Forked forearm of a welding robot: it carries the wrist and its two motors. 800 a year; spatter and dust.

Datum: wrist centre; x forward, y left, z up; mm.

- Root: reducer flange at x −432, with 50 pilot, 6 dowel at z 50, and M6 threads, angles from y toward z: radius 65 at 202.5/247.5/292.5/337.5°, radius 34 at 15/75/105/165°.
- Cable tube on the axis: bush 36, flange 54, three M4 on 45.
- Wrist: 121 wide, but only y −36 to 60 within 58 of its swing axis.
- Right tip: reducer, body 60, flange 79, eight M4 on 71, seat y −58; a 4 zero pin passes into the wrist at (−17, −42). Left tip: bearing 78 × 10 at y 66.
- Motor plates at y ±66, M4 at ±14, ±29: right (−295, 74), left (−364, 73). Belt idler, left: (−200, 63), seat y 66, hub 24, flange 52, three M4 on 40, one of them straight above; it slides 2 each way.
- Belt covers at y ±90, M4 at (27, ±41), (−202, 103), (−408, 106), (−392, 6), (−218, 20).
- A 16 cable and four thin leads pass inside.
- Peak twist 122 N m.

The wrist needs a free gap and the belts need closed troughs, so each limb is a tray. The limbs' inner faces are 124 mm apart, 1.5 mm clear of the wrist on each side; the right-hand reducer's hub stands in to y −38. Their webs are 6 mm thick, and the rims rise to y ±90 for the covers. A hollow bridge joins the limbs and houses both motors. It stays behind the wrist.

Such a shape needs cores, so it is sand cast in A356, which also keeps weight off the arm's end. It is then milled from both sides and from the root.

The left bearing's seat is 1 mm longer than the bearing, so only the right-hand reducer fixes the wrist sideways. At the root the 50 mm pilot centres the forearm. The dowel enters a radial slot 6.02 wide and only sets the angle. Seats for the screw heads are cut from behind, parallel to the root face. So are the 11 mm pockets of the four outer heads, by a cutter on a bar through the 7 mm holes: at two of them a drill from the front would meet the limbs' tips. Hand holes in the limbs reach the motor plugs.

The model, in CadQuery:

```python
"""Forearm."""

import math
import cadquery as cq

CENTRE = (0, 0)
DRAFT = math.tan(math.radians(1))  # on the limbs' cast walls
STOCK = 3  # on cast faces that are machined
LEAD = 0.5
FLOAT = 1  # the left tip's bearing has this much room along its H7 seat, where an O-ring keeps it from creeping
THIN_SET = 1.3
THIN_W = 1.9
PITCH = {4: 0.7, 5: 0.8}
HEAD = {6: 10}


def polar(r, degrees, centre=CENTRE):
    return centre[0] + r * math.cos(math.radians(degrees)), centre[1] + r * math.sin(math.radians(degrees))


def ring(pcd, n, start=0, centre=CENTRE):
    return [polar(pcd / 2, start + 360 * k / n, centre) for k in range(n)]


def grid(across, along):
    return [(a, b) for a in across for b in along]


def corners(a0, a1, b0, b1, r):
    """A rounded rectangle as the corner circles of a contour."""
    return [(a0 + r, b0 + r, r), (a1 - r, b0 + r, r), (a1 - r, b1 - r, r), (a0 + r, b1 - r, r)]


SW5_OD, SW5_BODY, SW5_PCD, SW5_N, SW5_M = 79, 60, 71, 8, 4
B6812 = (60, 78, 10)
BELT_PITCH = 3
# teeth of both pulleys and of the belt; direction from driven to driver
BELT_5, WAY_5 = (40, 20, 233), 166
BELT_6A, WAY_6A = (60, 20, 150), 176.5
BELT_6B, WAY_6B = (72, 20, 187), 162.5
BELT_PLAY = 2  # motor plates and idler slide this far each way, to tension the belts


def pitch_r(teeth):
    return teeth * BELT_PITCH / (2 * math.pi)


def centres(belt):
    """The distance of the pulleys at which the belt is taut."""
    driven, driver, teeth = belt
    r1, r2, c = pitch_r(driven), pitch_r(driver), teeth * BELT_PITCH / 3
    for _ in range(30):
        a = math.asin((r1 - r2) / c)
        c += (teeth * BELT_PITCH - 2 * c * math.cos(a) - r1 * (math.pi + 2 * a) - r2 * (math.pi - 2 * a)) / 2
    return c


ZERO_PIN = 4
ZERO_5 = (-17, -42)
MARKS_5 = grid([-74], (-14, 0, 14))
ROOT_X, ROOT_R, NECK_R, MOUTH_R, MOUTH_X, SLANT_X = -432, 74, 57, 42, -415, -345
LIMB = [(0, 0, 56), (-290, -377, 495), (-398, 96, 22), (-398, 20, 22), (-378, 108, 110), (-255, -285, -300)]
LIMB_IN, LIMB_FLOOR, LIMB_RIM, LIMB_WALL, LIMB_SEAT = 62, 68, 90, 7, 66
LIMB_SPOTS = [(27, 41), (-202, 103), (-408, 106), (-392, 6), (-218, 20), (27, -41)]
BRIDGE = [(-408, 12, 12), (-350, 12, 12), (-290, 4, -40), (-176, 58, 14), (-178, 91, 14), (-290, -377, 494), (-398, 96, 21)]
BRIDGE_ROOM, BRIDGE_HALF = [(-405, 58, 8), (-177, 58, 8), (-179, 90, 8), (-280, 11, 100), (-400, 97, 13)], 54
ROOT_BOLTS, ROOT_BOLT_X, ROOT_HOLE = [polar(65, a) for a in (202.5, 247.5, 292.5, 337.5)], -420, 7
MOUTH_BOLTS = [polar(34, a) for a in (15, 75, 105, 165)]
LEAD_WINDOW_X, LEAD_WINDOW, LEAD_WINDOW_R = -391, 26, 10
BUSH_D, BUSH_FLANGE, BUSH_SPOTS, ROOT_PILOT = 36, (54, 4), ring(45, 3, 30), 50
ROOT_DOWEL, ROOT_SLOT = (0, 50), (6.02, 0.5)  # the pilot centres the forearm, and the dowel only clocks it, in a slot of that width and radial play
MOUTH_SUNK = 2  # the seats of the mouth bolts and of the liner's bush are spot faces, this far into the cored floor of the mouth
HAND_HOLES = corners(-402, -334, 54, 100, 8), corners(-326, -252, 54, 98, 8)  # under the right and the left belt cover, to the far motor's plugs
HUB5_Y, J5_SEAT = -38, -58
J5_MOTOR, IDLER = polar(centres(BELT_5), WAY_5), polar(centres(BELT_6B), WAY_6B)
J6_MOTOR = polar(centres(BELT_6A), WAY_6A, IDLER)
SMALL_PLATE_SPOTS = grid((-14, 14), (-29, 29))
PLATE_BOSS = (13, 12)  # diameter and length: under the bridge, round the lower front screw of the J5 motor's plate
IDLER_D = 24
IDLER_FLANGE = 52
IDLER_SPOTS = ring(40, 3, -90)


def spot(axis, level, at=CENTRE):
    """The point at a level along an axis; at holds its other two coordinates, in the order x, y, z."""
    i = "XYZ".index(axis)
    return (*at[:i], level, *at[i:])


def tangents(circles, inset=0.0):
    """For circles (a, b, r) in counter-clockwise order, hollow where r is negative: where the outline joins, passes and leaves each."""
    discs = [(a, b, r - inset) for a, b, r in circles]
    normals = [
        math.degrees(math.atan2(q[1] - p[1], q[0] - p[0]) - math.acos((p[2] - q[2]) / math.dist(p[:2], q[:2])))
        for p, q in zip(discs, discs[1:] + discs[:1])
    ]
    sweeps = [(n - m) % 360 if d[2] > 0 else -((m - n) % 360) for d, m, n in zip(discs, normals[-1:] + normals, normals)]
    return [[polar(d[2], n - s * f, d) for f in (1, 0.5, 0)] for d, n, s in zip(discs, normals, sweeps)]


def contour(circles, y, inset=0.0):
    """The outline of arcs of those circles and their common tangents, square to the y axis."""
    arcs = tangents(circles, inset)
    outline = cq.Workplane("XZ", origin=(0, y, 0)).moveTo(*arcs[0][0])
    for a, b in zip(arcs, arcs[1:] + arcs[:1]):
        outline = outline.threePointArc(a[1], a[2]).lineTo(*b[0])
    return outline.close()


def slab(circles, start, end):
    return contour(circles, start).extrude(start - end)


def drafted(circles, levels, parting, inset):
    """A prism through those levels along y that narrows away from the parting."""
    wires = [contour(circles, y, inset + DRAFT * abs(y - parting)).val() for y in sorted(levels)]
    return cq.Workplane(obj=cq.Solid.makeLoft(wires, True))


def rod(axis, start, end, d, at=CENTRE, end_d=None):
    base = cq.Vector(*spot(axis, start, at))
    way = cq.Vector(*spot(axis, end, at)) - base
    if end_d:
        return cq.Solid.makeCone(d / 2, end_d / 2, way.Length, base, way)
    return cq.Solid.makeCylinder(d / 2, way.Length, base, way)


def fit(axis, start, end, d):
    """A bore with a lead-in at its start."""
    lead_end = start + math.copysign(LEAD, end - start)
    return rod(axis, start, end, d).fuse(rod(axis, start, lead_end, d + 2 * LEAD, CENTRE, d))


def tap_drill(m):
    return round(m - PITCH[m] + 0.01, 1)


def taps(y, spots, m, depth):
    """Blind tapped holes, from a face at that y towards the middle of the forearm."""
    side = math.copysign(1, y)
    return [
        rod("Y", y + side, y - side * depth, m, at).fuse(rod("Y", y, y - side * (depth + 3 * PITCH[m]), tap_drill(m), at))
        for at in spots
    ]


def moved(spots, to):
    return [(a + to[0], b + to[1]) for a, b in spots]


def limb_pocket(side):
    top = side * (LIMB_RIM + STOCK + 1)
    pocket = drafted(LIMB, (side * LIMB_FLOOR, top), top, LIMB_WALL - 1)
    for at in LIMB_SPOTS:
        pocket = pocket.cut(rod("Y", side * LIMB_IN, side * (LIMB_RIM + 5), 14.2, at, 12.6))
    if side > 0:
        pocket = pocket.cut(rod("Y", LIMB_IN, LIMB_SEAT + B6812[2] + STOCK, 104, CENTRE, 103))
    return pocket


def forearm_body():
    root = (
        cq.Workplane("XY")
        .polyline([(ROOT_X, 0), (ROOT_X, ROOT_R), (ROOT_X + 25, ROOT_R), (ROOT_X + 44, NECK_R), (SLANT_X + 45, NECK_R), (SLANT_X + 45, 0)])
        .close()
        .revolve(360, (0, 0, 0), (1, 0, 0))
        .edges(cq.selectors.NearestToPointSelector((ROOT_X + 25, 0, 0)))
        .fillet(8)
        .edges(cq.selectors.NearestToPointSelector((ROOT_X + 44, 0, 0)))
        .fillet(30)
    )
    slant = cq.Workplane(cq.Plane((SLANT_X, 0, 0), (0, 1, 0), (1, 0, -1))).rect(300, 300).extrude(200)
    body = (
        root.cut(slant)
        .union(slab(BRIDGE, -LIMB_IN - 1, LIMB_IN + 1))
        .union(rod("Y", -LIMB_IN - 1, PLATE_BOSS[1] - LIMB_IN, PLATE_BOSS[0] + 1, moved(SMALL_PLATE_SPOTS, J5_MOTOR)[2], PLATE_BOSS[0]))
    )
    for side, inner in ((-1, ">Y"), (1, "<Y")):
        limb = drafted(LIMB, (side * LIMB_IN, side * LIMB_RIM), side * LIMB_IN, -DRAFT * (LIMB_RIM - LIMB_IN))
        body = body.union(limb.faces(inner).edges().fillet(3))
    body = body.union(rod("Y", -LIMB_IN - 1, HUB5_Y, 2 * LIMB[0][2] - 1))
    return body.cut(limb_pocket(-1)).cut(limb_pocket(1))


def forearm_room():
    window = (
        cq.Workplane("XY", origin=(LEAD_WINDOW_X, 0, 30))
        .rect(LEAD_WINDOW, LEAD_WINDOW)
        .extrude(30)
        .edges("|Z")
        .fillet(LEAD_WINDOW_R)
    )
    room = (
        slab(BRIDGE_ROOM, -BRIDGE_HALF, BRIDGE_HALF)
        .union(rod("X", MOUTH_X + STOCK + MOUTH_SUNK, SLANT_X + 70, 2 * MOUTH_R))
        .union(rod("Y", -LIMB_FLOOR, HUB5_Y + 1, SW5_BODY - 2 * STOCK))
        .union(rod("Y", LIMB_IN - 1, LIMB_SEAT + B6812[2] + STOCK, B6812[1] - 5 - 2 * STOCK))
        .union(window)
    )
    for (x, z), hand, side in zip((J5_MOTOR, J6_MOTOR), HAND_HOLES, (-1, 1)):
        for opening in (corners(x - 31, x + 23, z - 22, z + 22, 4), hand):
            room = room.union(slab(opening, side * 50, side * LIMB_FLOOR))
    return room


BEARING_Y = LIMB_SEAT + B6812[2]
GROOVE_Y = LIMB_SEAT + B6812[2] / 2
MOUTH_FLOOR = MOUTH_X + STOCK
MOUTH_SEAT = MOUTH_FLOOR + 2 * MOUTH_SUNK

# faces and bores first, then the holes in them
seats = [
    # room for the J5 flange, and seat of the J5 unit
    rod("Y", -LIMB_FLOOR - 1, J5_SEAT, SW5_OD + 2),
    fit("Y", J5_SEAT, HUB5_Y + 1, SW5_BODY),
    # bearing boss, wrist bearing with its O-ring, and trunnion
    rod("Y", BEARING_Y + STOCK + 1, BEARING_Y, 84),
    fit("Y", BEARING_Y, LIMB_SEAT - FLOAT, B6812[1]),
    rod("Y", GROOVE_Y + THIN_W / 2, GROOVE_Y - THIN_W / 2, B6812[1] + 2 * THIN_SET),
    rod("Y", LIMB_SEAT - FLOAT, LIMB_IN - FLOAT, B6812[1] - 5),
    # idler and its seat
    rod("Y", LIMB_FLOOR + 1, LIMB_SEAT, IDLER_FLANGE + 2 * BELT_PLAY + 1, IDLER),
    rod("Y", LIMB_SEAT, BRIDGE_HALF - 1, IDLER_D + 2 * BELT_PLAY + 1, IDLER),
    # pilot, liner bush and its seat
    fit("X", ROOT_X, ROOT_X + 4, ROOT_PILOT),
    rod("X", ROOT_X + 4, MOUTH_SEAT, BUSH_D),
    rod("X", MOUTH_FLOOR, MOUTH_SEAT, BUSH_FLANGE[0] + 0.5),
    # backs of the root bolts' holes, and seats of the mouth bolts
    *(rod("X", ROOT_BOLT_X, ROOT_BOLT_X + 2, HEAD[6] + 0.5, at) for at in ROOT_BOLTS),
    *(rod("X", MOUTH_FLOOR, MOUTH_SEAT, HEAD[6] + 0.5, at) for at in MOUTH_BOLTS),
]
holes = [
    # idler
    *taps(LIMB_SEAT, moved([(x, -y) for x, y in IDLER_SPOTS], IDLER), 4, 8.5),
    # dowel
    cq.Workplane("YZ", origin=(ROOT_X, 0, 0))
    .center(*ROOT_DOWEL)
    .slot2D(ROOT_SLOT[0] + 2 * ROOT_SLOT[1], ROOT_SLOT[0], 90)
    .extrude(9)
    .val(),
    # root bolts and their heads, mouth bolts, liner bush
    *(rod("X", ROOT_X - 1, ROOT_X + 14, ROOT_HOLE, at) for at in ROOT_BOLTS),
    *(rod("X", ROOT_BOLT_X + 2, ROOT_BOLT_X + 48, HEAD[6] + 1, at) for at in ROOT_BOLTS),
    *(rod("X", ROOT_X - 1, MOUTH_SEAT, ROOT_HOLE, at) for at in MOUTH_BOLTS),
    *(rod("X", ROOT_X - 1, MOUTH_FLOOR + 1, 4, at) for at in BUSH_SPOTS),
    # J5 unit, zero plug, J5 zero and marks
    *taps(J5_SEAT, ring(SW5_PCD, SW5_N, 180 / SW5_N), SW5_M, 11),
    *taps(-LIMB_FLOOR, [ZERO_5], 5, 7),
    rod("Y", -LIMB_FLOOR - 1, HUB5_Y + 1, ZERO_PIN, ZERO_5),
    *(rod("X", LIMB[0][2] + 1.5, LIMB[0][2] - 3, 3, at) for at in MARKS_5),
]
for side, (x, z) in ((-1, J5_MOTOR), (1, J6_MOTOR)):
    # seat of the motor plate, then the screws of the belt cover and of the plate
    seats.append(slab(corners(x - 27, x + 27, z - 36, z + 36, 6), side * LIMB_SEAT, side * (LIMB_SEAT + 3)).val())
    holes += taps(side * LIMB_RIM, LIMB_SPOTS, 4, 10)
    holes += taps(side * LIMB_SEAT, moved(SMALL_PLATE_SPOTS, (x, z)), 4, 8.5)

forearm = forearm_body().cut(forearm_room()).val()
forearm = forearm.cut(*seats).clean()
forearm = forearm.cut(*holes).clean()

result = cq.Workplane(obj=forearm)
```
